- Holds an ultrasonic distance sensor in the front of a robotic mower's cover and lets its beam out.
- Datum: centre of the opening on the cover's outer face, z outward along the beam.
- Sensor: Ø14 × 10 mm, front face at z −6, back at z −16, pushed in from behind.
- Cover: plastic, 2.5 mm thick. Opening 36.2 × 17.2 mm with corners of about 8 mm. Its walls lean about 17° from the beam.
- The sensor rings at 58 kHz, and little of that should reach the cover.
- Sun, rain and hose water.
- 30,000 a year, fitted by hand.

A soft part can do three jobs here: grip the sensor, fill a slanted hole and damp the ringing. EPDM stands sun and water, so I mould the sleeve in one piece.

The body is 36.8 × 17.8 mm, 0.6 more than the opening each way. The leaning walls shift by 2.5 × tan 17° = 0.8 mm through the cover, and the rubber gives way to that. A 1 mm flange, 38.4 × 19.4, lies on the outer face, covers the edge and stops the sleeve from going in too far.

Behind, a 13.4 mm bore squeezes the 14 mm sensor over 9 mm of its length. In front, a smooth horn opens from 12.4 × 11.6 mm at the sensor to 32 × 14.6 mm at the face. The small end is narrower than the sensor, so it is also the stop that sets the sensor's depth.

CAD program (FreeCAD, mm):

```python
"""Sensor sleeve."""

import FreeCAD as App
import Part
from FreeCAD import Vector

SONAR_OVAL = (36, 17, 8)
SONAR_D = 14


def prism(size, z0, z1, inset=0):
    """A rounded rectangle (length, width, radius) from z0 to z1, moved inward by inset."""
    length, width, r = size[0] - 2 * inset, size[1] - 2 * inset, size[2] - inset
    box = Part.makeBox(length, width, abs(z1 - z0), Vector(-length / 2, -width / 2, min(z0, z1)))
    return box.makeFillet(r, [e for e in box.Edges if e.BoundBox.ZLength > 0.5])


def ellipse(x_radius, y_radius, z):
    """An elliptical wire at height z, longest along x."""
    return Part.Wire(Part.Ellipse(Vector(0, 0, z), x_radius, y_radius).toShape())


sleeve = prism(SONAR_OVAL, 0, -15, -0.4).fuse(prism(SONAR_OVAL, 0, 1, -1.2)).removeSplitter()
funnel = Part.makeLoft([
    ellipse(SONAR_OVAL[0] / 2 - 2, SONAR_OVAL[1] / 2 - 1.2, 1),
    ellipse(SONAR_D / 2 - 0.8, SONAR_D / 2 - 1.2, -6),
], True)
sleeve = sleeve.cut(funnel)
sleeve = sleeve.cut(Part.makeCylinder((SONAR_D - 0.6) / 2, 9, Vector(0, 0, -15)))  # grips the sensor

result = sleeve
Part.show(result)
```
